The part is one half of the crossing link in a window regulator. It holds up the second support point of the glass.

Datum is the axis of the centre journal and the journal's rear shoulder. A 15 mm spigot stands behind that shoulder, and the part is fixed on it for good. Round the journal it also runs against the flat back of the lift arm, which begins 21 mm from the axis. At 172.5 mm it carries a ball stud with a 5.5 mm tail, riveted in, whose seat faces backward 5.85 mm behind the shoulder. The lips of the glass channel pass 3.55 mm behind that seat.

With the motor stalled, the ball's load puts up to 33 N m on the journal, in the plane of the part. Conditions are those inside a door: wet, -30 to 80 °C. We need 100,000 a year.

A flat lever with a small crank is a job for a press: 2.3 mm S355, blanked, formed, trimmed and pierced, then zinc plated once it is welded to the journal.

The hub has a radius of 22.5 mm, so that it overlaps the flat of the lift arm and steadies the link against tipping. It stands 3.55 mm proud of the rest, on a 45 degree wall, which puts the stud's seat at its 5.85 mm.

From the hub the outline tapers from 35 mm to a tip of 8.5 mm radius, following the moment. At the root, 20 mm out, 29 N m on 2.3 x 35 mm gives 62 MPa. Strength is therefore ample, and the sheet's stiffness sideways matters more. A bead 1.5 mm deep runs round a flat panel along the arm for that. It leaves about 2 mm to the channel's lips.

The 15.15 mm centre hole fits the spigot closely for a laser weld. Two further holes locate the part in tools.

The model, in CadQuery:

```python
"""Lower equalizer, about the journal's axis.

Z = 0 is the stud's seat, and +Z points forward: the journal's rear shoulder is at Z = 5.85.
"""

from math import acos, atan2, copysign, cos, dist, radians, sin, tan
import cadquery as cq

LINK = 172.5
SLIP, PLAY, END_PLAY, TOOL_HOLE = 0.15, 0.2, 0.3, 6.5
WELL_DEPTH = 1.5
ARM_T = 2.3
ARM_STEP = 3
EQ_HOLES = [(51, TOOL_HOLE), (146, 5.5)]
EQ_TIP, BEAD_TIP, PANEL_TIP = (LINK, 0, 8.5), (152, 0, 5.3), (135, 0, 2.5)
LOWER = [(0, 0, 22.5), (20, -27.5, -10), EQ_TIP]
LOWER_BEAD, LOWER_PANEL = [(35, -8.5, 4.5), BEAD_TIP], [(37, -6.5, 2.5), PANEL_TIP]
LOWER_PAD_R = 25.5  # bears on the back of the lift arm
EQ_T, BEAD_HEIGHT, BEAD_R = ARM_T, 1.5, 1.7
SECTOR_T = 4
SPIGOT_D = 15
TAIL_D = 5.5
SECTOR_Z = -WELL_DEPTH - PLAY - SECTOR_T
ARM_Z = SECTOR_Z - ARM_T - ARM_STEP
TIP_Z = ARM_Z - 2 * ARM_STEP
JOURNAL_Z = ARM_Z - END_PLAY / 2


def whole(half):
    return half + [(x, -y, *r) for x, y, *r in reversed(half) if y]


LOWER_FORM = [([(0, 0, LOWER_PAD_R)], 0, JOURNAL_Z - EQ_T - TIP_Z, 45, EQ_T),
              (whole(LOWER_BEAD), 0, -BEAD_HEIGHT, 42, BEAD_R),
              (whole(LOWER_PANEL), -BEAD_HEIGHT, 0, 42, BEAD_R)]


def polar(r, angle):
    return cq.Vector(r * cos(angle), r * sin(angle))


def tangent(a, b):
    """The ends of a belt's straight run from circle a to circle b."""
    normal = atan2(b[1] - a[1], b[0] - a[0]) - acos((a[2] - b[2]) / dist(a[:2], b[:2]))
    return [cq.Vector(x, y) + polar(r, normal) for x, y, r in (a, b)]


def belt(circles, grow=0, z=0):
    circles = [(x, y, r + grow) for x, y, r in circles]
    outline = cq.Workplane("XY", origin=(0, 0, z))
    if len(circles) == 1:
        x, y, r = circles[0]
        return outline.moveTo(x, y).circle(r)
    runs = [tangent(a, b) for a, b in zip(circles, circles[1:] + circles[:1])]
    outline = outline.moveTo(runs[0][0].x, runs[0][0].y)
    for (_, end), (following, _) in zip(runs, runs[1:] + runs[:1]):
        outline = outline.lineTo(end.x, end.y).tangentArcPoint(following, relative=False)
    return outline.close()


def die_form(outline, embosses, t, lift):
    """All that lies under a pressing's back (lift 0) or under its face (lift t)."""
    box = belt(outline).val().BoundingBox()
    form = (cq.Workplane("XY", origin=(box.center.x, 0, embosses[0][1] + lift - 15))
            .box(box.xlen + 180, box.ylen + 90, 30))
    for circles, start, end, slope, radius in embosses:
        up, run = copysign(1, end - start), 1 / tan(radians(slope))
        grow = up * (lift - t / 2) * tan(radians(slope / 2)) - abs(end - start) / 2 * run
        sections = [belt(circles, grow + abs(end - z) * run, z + lift).val()
                    for z in (start - 0.2 * up, end)]
        crest, foot = (lift, t - lift)[::int(up)]
        tool = (cq.Workplane(obj=cq.Solid.makeLoft(sections, True))
                .edges(">Z" if up > 0 else "<Z").fillet(radius + crest))
        form = form.union(tool) if up > 0 else form.cut(tool)
        # the edges where the emboss leaves the surface around it
        rim = belt(circles, grow + abs(end - start) * run, start + lift).val().BoundingBox()
        form = form.edges(cq.selectors.BoxSelector(
            (rim.xmin - 0.1, rim.ymin - 0.1, start + lift - 0.1),
            (rim.xmax + 0.1, rim.ymax + 0.1, start + lift + 0.1),
            boundingbox=True)).fillet(radius + foot)
    return form


def pressing(outline, embosses, t):
    return (belt(outline).extrude(15, both=True)
            .intersect(die_form(outline, embosses, t, t))
            .cut(die_form(outline, embosses, t, 0)))


def equalizer_holes(key_d):
    holes = cq.Workplane("XY")
    for x, d in [(0, key_d), *EQ_HOLES, (LINK, TAIL_D + SLIP)]:
        holes = holes.moveTo(x, 0).circle(d / 2)
    return holes.extrude(15, both=True)


arm = pressing(whole(LOWER), LOWER_FORM, EQ_T).cut(equalizer_holes(SPIGOT_D + SLIP))

result = arm
```
